This panel closes the top of a mine robot round the foot of its water cannon. It stays in place when the covers ahead of and behind it slide off. The datum is the cannon's axis; y runs rearward, x to the left.

- Six supports with M6 threads at x ±205, y -148, 42 and 162.
- Cannon flange: 220 mm across, rising through the panel.
- Cable glands: M25 at x -180, y 82, and M20 at x -180, y -8.
- Side covers: inner faces at x ±245.
- Front cover ends at y -200; rear cover starts at y 203.5.
- A cabinet's front stands at y 167, ±75 wide, then widens at 45° to ±110.

It takes spray, falling dirt and a technician's hand, but no load from the cannon. We need 50 a year.

Nothing here needs a fold: six supports hold the panel flat, so it is one piece of 2 mm DC01, cut by laser and painted. Its long edges are brushed, as it is too large to tumble.

It measures 488 × 399 mm. That leaves 1 mm to each side cover, which must slide past, 1.5 mm at the front and a 3 mm seam at the rear.

The central hole is 226 mm, 3 mm clear of the flange all round, so no force from the cannon reaches the sheet. The rear edge is notched to the cabinet's shape, also with 3 mm to spare. The screw holes are 8 mm for M6, which lets the panel shift 1 mm to suit welded supports. The gland holes have only 0.4 mm of play, since each gland clamps the sheet with its own nut.

The model, in FreeCAD:

```python
"""Monitor deck. The origin lies 12 mm behind the cannon's axis, which stands at y = SLEW_Y: each y here is the brief's less 12. z runs up from the underside."""

import FreeCAD as App
import Part
from FreeCAD import Vector

SIDES = (1, -1)  # left, right
EDGE_BREAK = 0.3  # on the cut edges of plates and panels that a hand meets

HULL_X = 255
FLANGE_D = 220
SKIN = 2
DECK = 670
SEAM_Y = 190
CREASE_X, CREASE_Z, TUMBLEHOME, LIP_X, LIP_Z = 277, 510, 0.2, HULL_X + 1.5, (396, 437)
BONNET_END = -212
SEAM = 3
DECK_SCREWS = [(s * 205, y) for s in SIDES for y in (-160, 30, 150)]
DECK_GLANDS = {25: (-180, 70), 20: (-180, -20)}
SLEW_Y = -12
CABINET_X = 108
CABINET_Y = (157, 343)
CABINET_CHAMFER = 34


def drill(body, d, spots):
    """Holes right through."""
    return body.cut([Part.makeCylinder(d / 2, SKIN + 2, Vector(x, y, -1)) for x, y in spots])


def plate_edges_broken(blank, size):
    """A flat plate with a chamfer round its outline and its holes on both faces; those for small screws are only deburred."""
    if not size:
        return blank
    flat = [e for e in blank.Edges if abs(e.CenterOfMass.z - SKIN / 2) > SKIN / 4]
    return blank.makeChamfer(size, [e for e in flat if len(e.Vertexes) > 1 or e.Curve.Radius > 7])


def flank(y, z, s=1):
    """A point on the body's side, which leans in above and below its crease."""
    lean = TUMBLEHOME if z > CREASE_Z else (CREASE_X - LIP_X) / (CREASE_Z - LIP_Z[1])
    return s * (CREASE_X - lean * abs(z - CREASE_Z)), y, z


def cabinet_plan(grow=0):
    x, (front, rear), c = CABINET_X + grow, (CABINET_Y[0] - grow, CABINET_Y[1] + grow), CABINET_CHAMFER + 0.586 * grow
    return [(x, rear), (-x, rear), (-x, front + c), (c - x, front), (x - c, front), (x, front + c)]


def make_monitor_deck(edge_break=EDGE_BREAK):
    x, front, rear = flank(0, DECK)[0] - 1, BONNET_END + SEAM / 2, SEAM_Y - SEAM / 2
    deck = Part.makeBox(2 * x, rear - front, SKIN, Vector(-x, front, 0))
    deck = deck.makeFillet(2, [e for e in deck.Edges if abs(e.CenterOfMass.z - SKIN / 2) < 1e-6])
    deck = drill(deck, FLANGE_D + 6, [(0, SLEW_Y)])
    for d, spot in DECK_GLANDS.items():
        deck = drill(deck, d + 0.4, [spot])
    deck = drill(deck, 8, DECK_SCREWS)
    plan = [Vector(px, py, -1) for px, py in cabinet_plan(2 * SKIN + 1)]
    cabinet = Part.Face(Part.makePolygon(plan + plan[:1])).extrude(Vector(0, 0, SKIN + 2))
    deck = deck.cut(cabinet)
    return plate_edges_broken(deck, edge_break)


result = make_monitor_deck()
Part.show(result)
```
